Under the deck of a toy, this piece turns with the figure above. It takes the drive, carries two slip rings and keeps the figure from being lifted out. Datum: the turning axis and the spindle's lower face, z up.

- Spindle: rim of radius 17.2 to 18.3 mm, with four notches 3.2 mm wide and 1.6 mm deep at 0°, 90° and so on. Between them, at radius 16 mm, are four pilots for 2.3 mm screws from below.
- Deck: bore 37.5 mm, underside at +0.2 mm. The base hangs from it when the toy is picked up, about 2.5 N.
- Free radius below the deck: 23 mm down to −3.6 mm. From there down a motor stands 19.3 mm from the axis on one side.
- Coupling from below: two flats 7 mm apart, 8.8 mm round, from −15.1 up to −5.5 mm; 38 mN·m.
- Brass rings 0.3 mm thick, 12.4/18 and 21.6/27.2 mm across, running faces at −2.8 mm. Each has an upright tab, 2 mm wide, 9.9 mm from the axis on opposite sides.
- A two-pole socket, 5.9 × 4.5 mm, on top in the middle; its pins reach 3.4 mm down.
- 200,000 a year.

A disc does most of this: 42.4 mm across and 2.5 mm thick. It reaches 2.5 mm under the deck all round, so the figure cannot lift out, yet 0.2 mm of air lets it turn.

Four dogs, 3 mm wide and 1.4 mm high, fit the spindle's notches. They centre the disc and carry the torque, so the four screws only clamp and take the pull when the toy is lifted.

A tube 11.4 mm across hangs below and holds the coupling's socket. Its flats are 7.2 mm apart at the mouth, behind a lead-in, since the coupling has to find its way in unseen.

A low land between the two rings centres both. It stands 0.25 mm high, just short of the rings' faces, so the wipers clear it. Two slots let the tabs through to the upper side. There, two walls carry the socket 4 mm up, with its pins free between them for the wires.

ABS is stiff, insulates and takes glue, which holds rings and socket. It is injection moulded.

The part in build123d (millimetres):

```python
"""Ring carrier. The spindle's lower face, the brief's datum, lies at z = 65.9."""

import math
from collections import namedtuple
from build123d import *

S = "smooth"  # marks a point that a curve runs through; all other points are corners
RIB = 1
DRAFT = 1  # degrees
RIB_DRAFT = 0.6
PLAY = 0.2
CLEAR_D = 2.5
Connector = namedtuple("Connector", "poles pitch body offset top pin_d hole_d")  # offset: of the socket's body from its pins; top: of the plug
LAMP_PLUG = Connector(2, 2, (5.9, 4.5, 6), 0.55, 8, 0.6, 0.75)  # JST PH
COUPLING_D = 9
COUPLING_AF = 7
SOCKET_Z = 54.6
JOURNAL_R, CARRIER_R, CARRIER_Z, CARRIER_T = 18.6, 21.2, 63.4, 2.5
CARRIER_SCREW_R, CARRIER_DOG, PEDESTAL_H = 16, (3, 1.4), 4  # dog: width, height
SPINDLE_WALL = 1.4
RINGS = [(6.2, 9), (10.8, 13.6)]
RING_T = 0.3
RING_TAB_R = 9.9
RING_TAB = (2, 5)


def rect(x0, x1, y0, y1):
    return [(x0, y0), (x1, y0), (x1, y1), (x0, y1)]


def polar(r, angle, centre=(0, 0)):
    return centre[0] + r * math.cos(math.radians(angle)), centre[1] + r * math.sin(math.radians(angle))


def lean(height, angle=DRAFT):
    return height * math.tan(math.radians(angle))


def shifted(outline, inset):
    """An outline moved inward."""
    spots = [Vector(p[0], p[1]) for p in outline]
    hand = math.copysign(1, sum(a.cross(b).Z for a, b in zip(spots, spots[1:] + spots[:1])))
    normals = [Vector(0, 0, hand).cross(b - a).normalized() for a, b in zip(spots, spots[1:] + spots[:1])]
    moved = [spot + (m + n) * (inset / (1 + m.dot(n))) for spot, m, n in zip(spots, normals[-1:] + normals, normals)]
    return [(spot.X, spot.Y, *p[2:]) for spot, p in zip(moved, outline)]


def loop(spots, like):
    """A closed wire through spots, with the corners and the spacing of the outline like."""
    spots, count = [Vector(p) for p in spots], len(like)
    corners = [k for k, p in enumerate(like) if S not in p]
    edges = []
    for a, b in zip(corners or [0], [*corners[1:], corners[0] + count] if corners else [count]):
        run, steps = [spots[k % count] for k in range(a, b + 1)], [0]
        for k in range(a, b):
            steps.append(steps[-1] + math.dist(like[k % count][:2], like[(k + 1) % count][:2]))
        ways = None if corners else [(run[1] - run[-2]) / (steps[1] + steps[-1] - steps[-2])] * 2
        edges.append(Edge.make_line(*run) if len(run) == 2 else Edge.make_spline(run, ways, parameters=steps, scale=False))
    return Wire(edges)


def flat(outline, z=0, inset=0):
    return loop([(p[0], p[1], z) for p in shifted(outline, inset)], outline)


def prism(outline, z0, z1, inset=0, draft=DRAFT):
    """An outline drawn from z0 to z1; it narrows toward z1."""
    return Solid.make_loft([flat(outline, z0, inset), flat(outline, z1, inset + lean(abs(z1 - z0), draft))], ruled=True)


def post(at, d, z0, z1, draft=RIB_DRAFT):
    """A round post or hole, d across at its tip z1 and wider at its root z0."""
    plane, high = Plane((*at, z0), z_dir=(0, 0, z1 - z0)), abs(z1 - z0)
    return Solid.make_cone(d / 2 + lean(high, draft), d / 2, high, plane) if draft else Solid.make_cylinder(d / 2, high, plane)


def turned(profile, axis=Axis.Z):
    """A profile of (radius, place along the axis) revolved."""
    out = Vector(0, 0, -1) if axis.direction.Z == 0 else Vector(1, 0, 0)
    return Solid.revolve(Face(loop([axis.position + out * p[0] + axis.direction * p[1] for p in profile], profile)), 360, axis)


def cut(*tools):
    """A tool is a solid, or a pattern of them in a list."""
    for tool in tools:
        add(tool, mode=Mode.SUBTRACT)


def blade(x0, x1, y0, y1, z0, root=26):
    """A rib that has these sizes at its free edge z0."""
    return prism(rect(x0, x1, y0, y1), z0, root, draft=-RIB_DRAFT)


def fitted(outline, z0, z1, inset=0):
    """An outline drawn from z0 to z1 with the least draft."""
    return prism(outline, z0, z1, inset, RIB_DRAFT)


CARRIER_SCREWS = [polar(CARRIER_SCREW_R, angle) for angle in range(45, 360, 90)]


def two_flats(play=0):
    """The outline of the coupling's driving end."""
    r = (COUPLING_D - 0.2 + play) / 2
    half = math.degrees(math.asin((COUPLING_AF + play) / 2 / r))
    return [(*polar(r, side + k * half / 2), *[S][:abs(k) < 2]) for side in (0, 180) for k in range(-2, 3)]


def dogs(z0, z1, inset=0):
    """Four keys that centre the ring carrier on the spindle and drive it."""
    outline = rect(JOURNAL_R - SPINDLE_WALL - 0.3 + 4 * inset, JOURNAL_R - 0.2 - 4 * inset, -CARRIER_DOG[0] / 2, CARRIER_DOG[0] / 2)
    return [prism(outline, z0, z1, inset).moved(Rot(Z=angle)) for angle in range(0, 360, 90)]


top, (long, wide, _) = CARRIER_Z + CARRIER_T, LAMP_PLUG.body
with BuildPart() as carrier:
    add(post((0, 0), 2 * CARRIER_R, top, CARRIER_Z, DRAFT))
    add(post((0, 0), COUPLING_D + 2.4, CARRIER_Z + 0.5, SOCKET_Z))
    cut(fitted(two_flats(PLAY), SOCKET_Z - 0.1, CARRIER_Z), prism(two_flats(PLAY), SOCKET_Z - 0.1, SOCKET_Z + 0.7, -0.5, 40))
    cut(*(post(at, CLEAR_D, CARRIER_Z - 1, top + 1, 0) for at in CARRIER_SCREWS))
    add(dogs(top - 0.5, top + CARRIER_DOG[1]))
    for side in (1, -1):  # a pedestal for the two-pole socket, whose pins hang between its two walls
        inner, face, outer = (side * (wide / 2 + more) - LAMP_PLUG.offset for more in (-0.9, 0.05, 0.05 + RIB))
        add(blade(-long / 2, long / 2, inner, outer, top + PEDESTAL_H, top - 0.5))
        add(blade(-long / 2 + 0.1, long / 2 - 0.1, face, outer - side * 0.05, top + PEDESTAL_H + 2, top + PEDESTAL_H - 0.5))
    land = rect(RINGS[0][1] + 0.05, RINGS[1][0] - 0.05, CARRIER_Z - RING_T + 0.05, CARRIER_Z + 0.5)  # centres both rings
    add(turned(land) - prism(rect(-15, 15, -RING_TAB[0] / 2 - 0.1, RING_TAB[0] / 2 + 0.1), CARRIER_Z - 1, CARRIER_Z + 1, draft=0))
    with PolarLocations(RING_TAB_R, 2):
        Box(1.2, RING_TAB[0] + 0.4, 200, mode=Mode.SUBTRACT)

result = carrier.part
```
